The head of our glue robot has a sheet cover that wraps its front and two sides but is open at the top and rear. Please close those two openings; 300 a year.

Datum: top edge of the cover, and its centre line. Inside, the cover is 85.6 mm wide, with 10 mm inside radii at the two front corners, and 149.8 mm from the front wall's inner face to the rear edges of its sides. The tallest thing within is a pulley 12.6 mm below the top. A motor comes to within 6 mm of the rear opening. A cable bracket passes under the rear wall, its top 97 mm below the datum. Three kinds of lead, up to 3.2 mm thick, enter from behind at 90.5 mm below the datum, between 29 and 42 mm left of centre seen from the front. The joint with the cover must not show. It gets splashed and wiped.

Top and rear wall are one piece of 1.21 mm steel, laser cut and bent once. That leaves no seam across the back edge. It fits between the cover's walls, 85.6 mm wide, and its front corners follow their 10 mm radii, so the edges meet all along. Welded there, ground flush and powder coated together with the cover, the joint disappears.

The rear wall is 96 mm high and stops 1 mm above the cable bracket, so the cover can be lifted off without undoing the cables.

The leads enter through a notch in the lower left corner, about 21 mm wide and 12 mm high. It is open at the bottom and side rather than a closed hole, so the cap comes down over leads that are already plugged in. Its inner corner is rounded to 3 mm.

The model, in CadQuery:

```python
"""Z cover cap."""

import math
import cadquery as cq

THIN = 1.21
BEAM_Z = 402
BEAM_HALF = 60
CHAIN_H = 13
CHAIN_PITCH = 15
CHAIN_CURVE = (24, 68, 112, 156)
CHAIN_R = sum(CHAIN_PITCH * math.sin(math.radians(slope)) for slope in CHAIN_CURVE) / 2
CHAIN_LOW = BEAM_Z + BEAM_HALF + CHAIN_H / 2
CHAIN_HIGH = CHAIN_LOW + 2 * CHAIN_R
Z_COVER_HALF = 44
Z_COVER_FRONT = -84
Z_COVER_REAR = 67
Z_COVER_BEND = 10
Z_COVER_TOP = 599

CHAIN_BRACKET_TOP = CHAIN_HIGH - CHAIN_H / 2

half, drop = Z_COVER_HALF - THIN, CHAIN_BRACKET_TOP + 1 - Z_COVER_TOP
front = Z_COVER_FRONT + THIN

cap = (
    cq.Workplane("YZ")
    .polyline([
        (Z_COVER_REAR, drop),
        (Z_COVER_REAR, 0),
        (front, 0),
        (front, -THIN),
        (Z_COVER_REAR - THIN, -THIN),
        (Z_COVER_REAR - THIN, drop),
    ])
    .close()
    .extrude(half, both=True)
    .edges("|X and >Y and >Z").fillet(2 * THIN)
    .edges(cq.selectors.NearestToPointSelector((0, Z_COVER_REAR - THIN, -THIN))).fillet(THIN)
    .edges("|Z and <Y").fillet(Z_COVER_BEND)
)

# cable way
cable_way = (
    cq.Workplane("XY")
    .box(Z_COVER_HALF + 5 - 22, Z_COVER_REAR, 5 + 12, centered=False)
    .edges("|Y").fillet(3)
    .translate((-Z_COVER_HALF - 5, 0, drop - 5))
)

result = cap.cut(cable_way)
```
